This tank carries 22 L of farm chemicals in the middle of a spraying drone and is lifted out by hand for rinsing; 100 are needed a year. Measured from the top of the two guides that bear its shoulder, at the aircraft's centre, it hangs in an opening 265 mm wide and 173 mm long, with corner radii of 19.5 mm in front and 41.5 mm behind, and must enter one way round only. An 8 mm sprung pin on each side, 87 mm down, reaches in to 120.5 mm from the centre and holds it against lifting. A threaded neck of 92 mm bore goes on top, 140 mm to the right as seen from in front and 190 mm up, leaning 32 degrees outward. An outlet and a level switch, in 20 mm holes 30 mm ahead of centre, hang up to 24 mm below the floor and must survive the tank being stood on the ground. Covers leave about 150 mm fore and aft of the centre.

HDPE resists the chemicals, and at 100 a year rotational moulding gives a closed hollow body from a cheap tool. I use a 3 mm wall. The shoulder spreads to 366 x 220 mm above the guides, and a well 262 x 170 mm hangs 320 mm below, with 1.5 mm of play all round. Its corners are 18 mm in front and 40 mm behind; turned round, the sharp corners foul the guides by nearly 8 mm.

The mould opens fore and aft. So the pin grooves, 13 mm deep, run the full length of the well, and the handle's eye points the same way. The groove's lower ledge lies 1 mm under the pin. Sunk panels stiffen the broad faces, and a channel stiffens the well in front and behind. Two feet reach 28 mm below the floor, 4 mm lower than the outlet. They run from 54 mm ahead of the centre to 54 mm behind it, and their flat soles end 48 mm out each way. The weight lies within 2 mm of the centre and about 300 mm up, so the tank stands on slopes of about 8 degrees either way. Feet that stopped 14 mm behind the centre, with soles to 8 mm, would let it fall over backwards at about 2 degrees. The 90 mm stub enters the neck's bore. The 70 mm mouth and both 20 mm holes are cut after moulding.

The part in CadQuery (millimetres):

```python
"""Tank."""

import math
import cadquery as cq

TANK_Z, TANK_WALL = 625, 3
TANK_PLAN, TANK_SIDE, TANK_TOP = [(183, 65), (150, 110)], 152, 185
WELL_X, WELL_Y, TANK_DEPTH = 131, 85, 320
WELL_R = {-1: 18, 1: 40}
FOOT_Y = (-54, 54)  # the feet cross the mould's parting, and reach as far behind as ahead so that the tank stands
BOLT_Z = 538
BOLT_D = 8
GROOVE = (13, 22)
HANDLE, HANDLE_W = [(-168, 158), (-114, 240), (62, 240), (100, 170)], 34
HANDLE_EYE = [(-107, 187), (-82, 216), (47, 216), (61, 187)]
NECK_AT = (140, 0, 190)
NECK_TILT = 32
NECK_H = 26
MOUTH_D = 70
STUB_D = 90
STUB_H = NECK_H - 4
OUTLET_AT = (0, -30)
LEVEL_AT = (-55, -30)
BUSH_D = 20


def outline(points, on, at=0):
    """A closed face through (u, v) or (u, v, corner radius)."""
    corners = [cq.Vector(*p[:2]) for p in anticlockwise(points)]
    face = cq.Face.makeFromWires(cq.Wire.makePolygon(corners, close=True))
    for u, v, *r in points:
        if r and r[0]:
            corner = min(face.Vertices(), key=lambda k: math.hypot(k.X - u, k.Y - v))
            face = face.fillet2D(r[0], [corner])
    return face.moved(cq.Location(on) * cq.Location((0, 0, at)))


def anticlockwise(points):
    area = sum(a[0] * b[1] - a[1] * b[0] for a, b in zip(points, [*points[1:], points[0]]))
    return list(points) if area > 0 else list(points)[::-1]


def both_sides(half):
    return [*half, *[(-u, *rest) for u, *rest in half[::-1] if u]]


def inset(points, by):
    """The polygon with its sides moved in; corner radii stay."""
    way = 1 if anticlockwise(points) == list(points) else -1
    sides = []
    for a, b in zip(points, [*points[1:], points[0]]):
        n = cq.Vector(a[1] - b[1], b[0] - a[0]).normalized() * way
        sides.append((n.x, n.y, n.x * a[0] + n.y * a[1] + by))
    return [
        ((c * e - b * f) / (a * e - b * d), (a * f - c * d) / (a * e - b * d), *p[2:])
        for (a, b, c), (d, e, f), p in zip([sides[-1], *sides], sides, points)
    ]


def prism(points, lo, hi, on):
    return cq.Workplane(obj=cq.Solid.extrudeLinear(outline(points, on, lo), on.zDir * (hi - lo)))


def pad(u, v, w, r, on):
    """A block over three ranges, its edges along the last one rounded."""
    return prism([(u[0], v[0], r), (u[1], v[0], r), (u[1], v[1], r), (u[0], v[1], r)], *w, on)


def ruled_loft(sections):
    return cq.Workplane(obj=cq.Solid.makeLoft([s.outerWire() for s in sections], True))


def sin(degrees):
    return math.sin(math.radians(degrees))


def cos(degrees):
    return math.cos(math.radians(degrees))


def creases(body):
    """The edges of a solid at which its faces meet with a kink."""
    beside = {}
    for face in body.val().Faces():
        for edge in face.Edges():
            beside.setdefault(hash(edge), (edge, []))[1].append(face.normalAt(edge.positionAt(0.5)))
    return [edge for edge, ways in beside.values() if len(ways) == 2 and ways[0].dot(ways[1]) < 0.98]


LEVEL = cq.Plane.named("XY")
FRONT = cq.Plane.named("XZ")  # sketches in x and z; its normal is -y
NECK = cq.Plane(NECK_AT, (cos(NECK_TILT), 0, -sin(NECK_TILT)), (sin(NECK_TILT), 0, cos(NECK_TILT)))


def tank_form(w=0):
    """The tank as a solid, w inside its skin."""
    (x0, y0), (x1, y1) = TANK_PLAN
    plan = both_sides([(x1, -y1), (x0, -y0), (x0, y0), (x1, y1)])
    rise = TANK_TOP - TANK_SIDE
    levels = ((w, w), (w, TANK_SIDE - 0.41 * w), (rise + 0.41 * w, TANK_TOP - w))
    form = ruled_loft([outline(inset(plan, d), LEVEL, z) for d, z in levels])
    form = form.edges().fillet(10 - w)

    # The well that hangs between the guides, with a stiffening channel in front and behind
    well = both_sides([
        (38, -WELL_Y + 9, 8 + w),
        (48, -WELL_Y, 12 - w),
        (WELL_X, -WELL_Y, WELL_R[-1] - w),
        (WELL_X, WELL_Y, WELL_R[1] - w),
        (48, WELL_Y, 12 - w),
        (38, WELL_Y - 9, 8 + w),
    ])
    form = form.union(prism(inset(well, w), -TANK_DEPTH + w, 20, LEVEL))
    form = form.edges("<Z").fillet(9 - w)
    for x in (-96, 96):
        form = form.union(pad(
            (x - 20 + w, x + 20 - w),
            (FOOT_Y[0] + w, FOOT_Y[1] - w),
            (-TANK_DEPTH - 28 + w, -TANK_DEPTH + 10),
            10 - w,
            LEVEL,
        ))
    form = form.edges("<Z").fillet(6 - w)
    form = form.newObject(creases(form)).fillet(3 + w)
    ledge, floor = BOLT_Z - BOLT_D / 2 - 1 - TANK_Z, WELL_X - GROOVE[0] - w
    for s in (-1, 1):
        form = form.cut(pad(
            (s * floor, s * 2 * WELL_X),
            (ledge - w, ledge + GROOVE[1] + w),
            (-2 * WELL_Y, 2 * WELL_Y),
            2 + w,
            FRONT,
        ))
    form = form.newObject(creases(form)).fillet(4 - w)

    # Sunk panels stiffen both broad faces
    panel = both_sides([(132, 24, 14), (132, 118, 14), (78, 138, 14)])
    for s in (-1, 1):
        form = form.cut(ruled_loft([
            outline([(u, v, r - d) for u, v, r in inset(panel, d)], FRONT, s * y)
            for d, y in ((8 - 0.24 * w, y1 - 4 - w), (-2 - 0.24 * w, y1 + 1 - w))
        ]))
    form = form.union(tank_handle(w))

    radius, top, round_ = STUB_D / 2 - w, STUB_H - w, 4 - w
    stub = (
        cq.Workplane(cq.Plane(NECK_AT, NECK.xDir, NECK.yDir * -1))
        .moveTo(0, -60)
        .lineTo(radius, -60)
        .lineTo(radius, top - round_)
        .tangentArcPoint((radius - round_, top), relative=False)
        .lineTo(0, top)
        .close()
        .revolve(360, (0, 0, 0), (0, 1, 0))
    )
    form = form.union(stub)
    upper = [e for e in creases(form) if e.positionAt(0.5).z > TANK_SIDE - 10]
    return form.newObject(upper).fillet(1 + w)


def tank_handle(w):
    grip = [(*p, 16 - w) for p in [(-150, 120), *HANDLE, (100, 120)]]
    eye = [(*p, 4 + w) for p in HANDLE_EYE]
    handle = prism(inset(grip, w), -HANDLE_W / 2 + w, HANDLE_W / 2 - w, FRONT)
    handle = handle.cut(prism(inset(eye, -w), -HANDLE_W, HANDLE_W, FRONT))
    return handle.newObject(creases(handle)).fillet(8 - w)


mouth = cq.Workplane(NECK).workplane(offset=STUB_H - 6).circle(MOUTH_D / 2).extrude(7)
bushes = (
    cq.Workplane("XY")
    .workplane(offset=-TANK_DEPTH - 1)
    .pushPoints([OUTLET_AT, LEVEL_AT])
    .circle(BUSH_D / 2)
    .extrude(7)
)

result = tank_form().cut(tank_form(TANK_WALL)).cut(mouth).cut(bushes)
```
